Operators of an outdoor transformer must be able to read its rating, voltages and five tap positions on the unit itself. This part carries that data.

- It lies on a painted steel holder, 180 x 130 mm and 2 mm thick, on the tips of the tank's cooling fins. It must lie within the holder's outline.
- The holder has four 3.2 mm holes, at the corners of a rectangle 140 mm wide and 90 mm high about its centre.
- The rivets are 3 mm in diameter, with heads of 5.2 mm, and grip 3 mm at most in all.
- A field of at least 130 x 100 mm must be free for the data.
- Rain and sun, -25 to 40 °C; sites are remote and the plate gets no care.
- 600 a year.

A plate that nobody looks after should not depend on paint, so this one is bare stainless steel 304.

It measures 160 x 110 mm. That puts each rivet 10 mm from the edges and leaves 10 mm of holder showing all round, so no edge of the plate stands out where it could catch. Between the two columns of rivet heads there are 140 − 5.2 = 134.8 mm, over the full height, for the data.

With a 2 mm holder behind it, the rivets leave 1 mm for the plate. The holder keeps it flat, so it needs no folded edge.

The four holes are 3.2 mm like the holder's and give the rivets 0.2 mm of play. The corners are rounded to 4 mm, so that they do not cut a hand. Outline and holes are laser cut in one go from flat sheet, which needs no tool at 600 a year.

The rating of 315 kVA, the voltages of 10 kV and 400 V and the five tap positions, from 10.5 down to 9.5 kV in steps of 0.25 kV, are etched into its front before it is riveted on. A blank plate would tell an operator nothing, and printed data would weather as paint does. The etching is 0.1 mm deep, which leaves 0.9 mm of steel behind the letters, and its depth keeps them legible without paint. It fills a field of 130 x 100 mm about the plate's centre, 2.4 mm clear of the rivet heads on either side. The letters are artwork for the etcher, so the program leaves them out.

The part in CadQuery (millimetres):

```python
"""Rating plate."""

import cadquery as cq

PLATE_W = 160
PLATE_H = 110
PLATE_T = 1
PLATE_RIVETS = (140, 90)
RIVET_HOLE = 3.2
corner = 4

# The data is etched into the top face, 0.1 deep, in a field of 130 x 100 about the centre; its letters are not drawn

result = (
    cq.Workplane("XY")
    .box(PLATE_W, PLATE_H, PLATE_T, centered=(True, True, False))
    .edges("|Z")
    .fillet(corner)
    .faces(">Z")
    .workplane(origin=(0, 0, PLATE_T))
    .rarray(PLATE_RIVETS[0], PLATE_RIVETS[1], 2, 2)
    .hole(RIVET_HOLE)
)
```
